We need the right-hand wall of a demolition robot's chassis tub, 60 a year. Datum: x forward from the slew axis, y outward from the middle plane, z up from the floor.

- The wall runs from x = -825 to 290 with its outer face at y = 163. The track belt starts at y = 170 and its top is at z = 382.
- A slew plate and a rear floor rest on it at z = 500. Their bolts are at y = 192: M12 at x = -220, -105, 105 and 250, M8 at x = -795, -560 and -300.
- The turret's tipping moment on the slew plate is 3.9 kN m.
- A wheel motor's tail, 100 across, passes through at (-720, 210).
- The track's front wheel is at (36, 210), 172 in radius over the lugs. A step must meet the track before the tub.
- A hand must reach the valves near x = 203, below the deck's rim at z = 438. A screwed cover shuts that opening.
- A motor fan inside draws air in ahead of x = -70 and blows it out at the rear.

Expect dust and rubble.

One piece has to be both wall and seat for the plates above, so I laser-cut it from 6 mm S235 and bend its top outward into a flange that reaches y = 215. That saves a long weld.

The flange is the stressed place. Tipped sideways, one row of M12 bolts pulls 3.9 / 0.384 = 10.2 kN, 29 mm out from the wall. Over the 470 mm between the end bolts that bends the flange at about 105 MPa, which S235 carries.

The lower edge is at z = 125 and rises at the nose to 222, above the front wheel's centre, so a lower step meets the track first.

The motor's tail gets a 106 mm hole. The hand hole spans x = 118 to 262 and z = 308 to 418. Its lower rear corner is cut off on a slant that stays 195 mm from the wheel's centre, clear of the belt. Four tapped M6 holes take its cover.

Air passes through slots of 12 x 70, seven ahead and thirteen at the rear, all above the track's top.

CAD program (FreeCAD, mm):

```python
"""Tub side right. Here y points to the robot's left, so this wall lies at negative y, with its outer face at y = -163."""

import math
import FreeCAD as App
import Part
from FreeCAD import Vector

TUB_REAR, TUB_FRONT, TUB_HALF, TUB_LOW, TUB_TOP = -825, 290, 163, 125, 500
TUB_T = 6
TUB_R = 8
TUB_FLANGE = 215
TUB_RAKE, TUB_CHIN = (70, 155), 222  # the nose rises inside the tracks' curve, so that they meet a step or ramp first
HAND_HOLE = [(118, 418), (262, 418), (262, 308), (216, 308), (118, 402)]  # to the valves, ahead of the track and under the deck's rim
HAND_SCREWS = [(128, 427), (252, 427), (252, 299), (147, 362)]
AIR_SLOT = (12, 70)
AIR_SLOT_Z = 440
AIR_SLOTS_X = [*range(-30, 100, 20), *range(-790, -540, 20)]
FLANGE_BOLT_Y, SLEW_BOLTS_X, FLOOR_BOLTS_X = 192, (-220, -105, 105, 250), (-795, -560, -300)
SPROCKET = (-720, 210)
CLEAR = {4: 4.5, 6: 6.6, 8: 9, 10: 11, 12: 13.5}  # clearance holes, ISO 273


def window(points, r=0):
    """A prism through the wall, with corners (x, z) rounded to r."""
    corners = [Vector(x, -TUB_HALF - 10, z) for x, z in points]
    prism = Part.Face(Part.makePolygon(corners + corners[:1])).extrude(Vector(0, 20, 0))
    if r:
        prism = prism.makeFillet(r, [e for e in prism.Edges if e.BoundBox.YLength > 10])
    return prism


def centred(width, height, r, at):
    x, z = at
    w, h = width / 2, height / 2
    return window([(x - w, z - h), (x + w, z - h), (x + w, z + h), (x - w, z + h)], r)


def wall_hole(d, x, z):
    return Part.makeCylinder(d / 2, 20, Vector(x, -TUB_HALF - 10, z), Vector(0, 1, 0))


def flange_hole(d, x):
    return Part.makeCylinder(d / 2, 20, Vector(x, -FLANGE_BOLT_Y, TUB_TOP - 15))


def folded_sheet():
    """The wall and its flange, bent outwards with inside radius TUB_R."""
    y, z = -TUB_HALF - TUB_R, TUB_TOP - TUB_T - TUB_R  # the bend's axis
    outer = TUB_R + TUB_T

    def at(py, pz):
        return Vector(TUB_REAR, py, pz)

    def bend(r):
        s = r * math.sqrt(0.5)
        return Part.Arc(at(y + r, z), at(y + s, z + s), at(y, z + r)).toShape()

    profile = Part.Face(Part.Wire([
        Part.makeLine(at(y + outer, TUB_LOW), at(y + outer, z)),
        bend(outer),
        Part.makeLine(at(y, TUB_TOP), at(-TUB_FLANGE, TUB_TOP)),
        Part.makeLine(at(-TUB_FLANGE, TUB_TOP), at(-TUB_FLANGE, TUB_TOP - TUB_T)),
        Part.makeLine(at(-TUB_FLANGE, TUB_TOP - TUB_T), at(y, TUB_TOP - TUB_T)),
        bend(TUB_R),
        Part.makeLine(at(-TUB_HALF, z), at(-TUB_HALF, TUB_LOW)),
        Part.makeLine(at(-TUB_HALF, TUB_LOW), at(y + outer, TUB_LOW)),
    ]))
    return profile.extrude(Vector(TUB_FRONT - TUB_REAR, 0, 0))


def make_tub_side_right():
    a, b = [x + 3 for x in TUB_RAKE]
    side = folded_sheet().cut(window([(a, TUB_LOW), (b, TUB_CHIN), (TUB_FRONT, TUB_CHIN), (TUB_FRONT, TUB_LOW)]))
    cuts = [wall_hole(106, *SPROCKET)]  # the wheel motor's tail
    cuts += [window(HAND_HOLE, 10)] + [centred(*AIR_SLOT, 5, (x, AIR_SLOT_Z)) for x in AIR_SLOTS_X]
    cuts += [wall_hole(6, x, z) for x, z in HAND_SCREWS]
    cuts += [flange_hole(CLEAR[12], x) for x in SLEW_BOLTS_X]
    cuts += [flange_hole(CLEAR[8], x) for x in FLOOR_BOLTS_X]
    return side.cut(cuts).removeSplitter()


result = make_tub_side_right()
Part.show(result)
```
